The worm sits on a small motor's shaft and turns an acetal wheel in a pad drive. Lengths run from the motor's face.
- Motor shaft: 2.3 mm across, ends at 12 mm with a 0.2 mm chamfer; the motor's boss stands 2 mm out.
- Wheel: 64 teeth, module 0.5, 5.74° helix for a single-start right-hand worm; its axis is 18.58 mm from the worm's and crosses at 19.2 mm.
- Ball bearing 3 × 7 × 3 from 29.8 to 32.8 mm, inner ring 4.3 mm outside. It must hold the worm both ways against 33 N.
- A housing slot 5.2 mm wide surrounds the worm from 27.9 to 29.7 mm; past the bearing it has a 5.4 mm hole.
- Up to 15.5 mN m, and 9,000 rpm unloaded.
- 100,000 a year.

Brass runs well on acetal and cuts fast, which matters at 100,000 a year. Journal and thread are turned in one chucking, so they share an axis; a second one faces the hub and bores it.

The wheel's pitch radius is 16.08 mm, so the given centre distance leaves a 5 mm pitch diameter for the worm. That makes it 6 mm over the thread, with a lead of 1.579 mm. The thread runs from 15 to 24 mm, nearly six turns round the mesh.

The bore is 2.28 mm, a press fit on the shaft, and 4.4 mm deep. Beyond it a 2.1 mm drill hole leaves a step, on which the shaft's chamfer stops.

At the far end a 3.005 mm journal takes the bearing. A 4.2 mm collar pushes on the inner ring one way, and stays inside the housing's slot. A 1.9 mm groove behind the bearing takes a clip for the other way.

The part in build123d (millimetres):

```python
"""Worm."""

import functools
import math
from build123d import *

WORM_M = 0.5
WORM_PITCH_R = 2.5
WORM_BACKLASH = 0.04
HELIX = math.degrees(math.asin(WORM_M / (2 * WORM_PITCH_R)))
WORM_LEAD = round(math.pi * WORM_M / math.cos(math.radians(HELIX)), 3)
MOTOR_SHAFT = 2.3
WORM_START, WORM_RELIEF, THREAD_START, THREAD_END, WORM_END = 7.5, 12.6, 15, 24, 34.3  # from the motor's face
WORM_R, WORM_HUB_R, WORM_NECK_R, WORM_COLLAR_R, WORM_COLLAR_L = WORM_PITCH_R + WORM_M, 2.3, 1.8, 2.1, 1
WORM_BEARING = (3, 7, 3)
WORM_SHOULDER = 29.8
WORM_JOURNAL = WORM_BEARING[0] + 0.005
WORM_CLIP_D = 1.9
WORM_CLIP_T = 0.5
WORM_CLIP = WORM_SHOULDER + WORM_BEARING[2]
WORM_BORE, WORM_BORE_DEEP, WORM_DRILL, WORM_DRILL_DEEP = MOTOR_SHAFT - 0.02, 4.4, 2.1, 5  # the shaft's chamfer stops on the step
SUB = Mode.SUBTRACT


def turned(points, x=0.0, y=0.0, mode=Mode.ADD):
    """Revolves a section of (r, z) or (r, z, corner radius) about the upright through x, y."""
    face = Face(Wire.make_polygon([(x + p[0], y, p[1]) for p in points]))
    for r, z, radius in (p for p in points if len(p) == 3):
        face = face.fillet_2d(radius, [face.vertices().sort_by_distance((x + r, y, z))[0]])
    return revolve(face, Axis((x, y, 0), (0, 0, 1)), mode=mode)


WORM_ROOT_R = WORM_PITCH_R - 1.25 * WORM_M
GROOVE_FLOOR = round(WORM_LEAD / 2 + WORM_BACKLASH - 2.5 * WORM_M * math.tan(math.radians(20)), 2)
GROOVE_START = THREAD_START - WORM_LEAD  # where the groove's middle passes +x


@functools.cache
def make_worm():
    """Single start, right hand, along z from the motor's face."""
    flank = (WORM_R + 0.1 - WORM_ROOT_R) * math.tan(math.radians(20))
    with BuildSketch(Plane.XZ) as groove:
        half = GROOVE_FLOOR / 2
        Polygon((WORM_ROOT_R, -half), (WORM_R + 0.1, -half - flank), (WORM_R + 0.1, half + flank), (WORM_ROOT_R, half), align=None)
    turn = sweep(groove.sketch, Edge.make_helix(WORM_LEAD, WORM_LEAD, WORM_PITCH_R), is_frenet=True)
    tip, collar, clip = WORM_JOURNAL / 2, WORM_SHOULDER - WORM_COLLAR_L, WORM_CLIP
    with BuildPart() as worm:
        turned([(0, WORM_START), (WORM_HUB_R - 0.3, WORM_START), (WORM_HUB_R, WORM_START + 0.3), (WORM_HUB_R, WORM_RELIEF), (WORM_NECK_R, WORM_RELIEF), (WORM_NECK_R, THREAD_START), (WORM_R, THREAD_START),
                (WORM_R, THREAD_END), (WORM_NECK_R, THREAD_END), (WORM_NECK_R, collar), (WORM_COLLAR_R, collar), (WORM_COLLAR_R, WORM_SHOULDER), (tip, WORM_SHOULDER),
                (tip, clip), (WORM_CLIP_D / 2, clip), (WORM_CLIP_D / 2, clip + WORM_CLIP_T + 0.05), (tip, clip + WORM_CLIP_T + 0.05), (tip, WORM_END - 0.3), (tip - 0.3, WORM_END), (0, WORM_END)])
        for k in range(math.ceil((THREAD_END - GROOVE_START) / WORM_LEAD) + 1):
            add(turn.moved(Location((0, 0, GROOVE_START + k * WORM_LEAD))), mode=SUB)
        bore, drill = WORM_BORE / 2, WORM_DRILL / 2
        hole = [(0, 0), (bore + 0.2, 0), (bore, 0.2), (bore, WORM_BORE_DEEP), (drill, WORM_BORE_DEEP), (drill, WORM_DRILL_DEEP), (0, WORM_DRILL_DEEP + 0.6 * drill)]
        turned([(r, WORM_START + deep) for r, deep in hole], mode=SUB)
    return worm.part


result = make_worm()
```
